- Carries the idler pulley of a toothed-belt drive and sets the belt's tension once, at assembly.
- Datum: the top of the flat bed plate, below the pulley's axle; distances sideways are from the belt's centreline.
- Axle: an M5 screw, 17.9 mm up, level and square to the belt. The pulley's hub is 10 mm long, centred on the belt, and is clamped against this part.
- Bed: two M4 threads, 11 mm before and behind the axle, 25 mm to one side of the belt. The plate ends 31 mm beyond the axle and 47 mm to that side.
- Adjustment: 3 mm either way along the belt.
- Load: 28 N in each belt run, 56 N on the axle.
- Sits in a bay that can catch spilled liquid.
- 200 a year, without press tools.

An axle beside a flat plate asks for an angle, and one bend in 3 mm sheet of aluminium 5052-H32 makes it. Laser and press brake need no tool of their own at 200 a year. Tumbling deburrs it, and this alloy stands spills without a coat.

The upright's face stands 5 mm from the belt's centreline, where the hub ends, so the M5 screw clamps the hub straight onto it. The foot points away from the belt and leaves its screws open from above.

Tension is set by sliding the whole bracket. Two slots, 4.5 mm wide and 10.5 mm long, give M4 screws 3 mm either way; the screws then clamp it.

The belt pulls along the upright's width of 42 mm, its stiff direction. At the bend 56 × 17.9 = 1,000 N mm gives about 1 MPa. The pull also acts 6.5 mm beside the sheet's middle, and that twist of 364 N mm adds only some 3 MPa.

The model, in build123d:

```python
"""Idler bracket. It slides in its slots to tension the belt.

Its origin is on the bed, below the axle, in the upright's face: 5 mm from the belt's centreline, which lies at y = 5.
"""

from build123d import *

T = 1.5
R = 2
FOOT_H = 8
FLOOR_Z = FOOT_H + T
HANDLE_T = 3
PLATE_T = 8
BED_Z = FLOOR_Z + PLATE_T
X_RAIL = dict(w=15, h=10, length=230, pitch=40, count=6, sink=4.5, top=16, block=(58.8, 32), holes=25, thread=4)
CARRIAGE_Z = BED_Z + X_RAIL["top"]
STAGE_Z = CARRIAGE_Z + PLATE_T
PULLEY_R = 6.1
BELT_Z = STAGE_Z - PULLEY_R
IDLER_SCREWS = [(-11, -20), (11, -20)]
FACING = {"+z": Rot(0, 0, 0), "-z": Rot(180, 0, 0), "-y": Rot(90, 0, 0), "+y": Rot(-90, 0, 0), "+x": Rot(0, 90, 0), "-x": Rot(0, -90, 0)}
CUT = Mode.SUBTRACT


def spots(points, level=0, out="+z"):
    """Places on the face that looks toward `out` at that level; the points give the other two axes."""
    k = "xyz".index(out[1])
    return [Pos(*p[:k], level, *p[k:]) * FACING[out] for p in points]


def both(size):
    return -size, size


def drill(places, d, depth):
    with Locations(*places):
        Cylinder(d / 2, depth, align=(Align.CENTER, Align.CENTER, Align.MAX), mode=CUT)


def fold(plane, points, span, t=T, radius=R):
    """A strip with square bends that lies left of the points, drawn out along the plane's normal."""
    line = [Vector(p) for p in points]
    left = [Vector(), *(Vector(a.Y - b.Y, b.X - a.X).normalized() * t for a, b in zip(line, line[1:])), Vector()]
    other = [p + a + b for p, a, b in zip(line, left, left[1:])]
    with BuildSketch(plane.offset(span[0])) as section:
        Polygon(*line, *other[::-1], align=None)
        for k in range(1, len(line) - 1):
            for corner, side in ((line[k], 1), (other[k], -1)):
                fillet(section.vertices().sort_by_distance(corner)[0], radius + t * (left[k].cross(left[k + 1]).Z * side > 0))
    extrude(section.sketch, span[1] - span[0], dir=plane.z_dir)


axle = BELT_Z - BED_Z
with BuildPart() as bracket:
    fold(Plane.YZ, [(-28, 0), (0, 0), (0, axle + 8)], both(21), HANDLE_T, HANDLE_T + 1)
    with BuildSketch(), Locations(*IDLER_SCREWS):
        SlotCenterToCenter(6, 4.5)
    extrude(amount=HANDLE_T, mode=CUT)
    drill(spots([(0, axle)], 0, "+y"), 5.5, HANDLE_T)

result = bracket.part
```
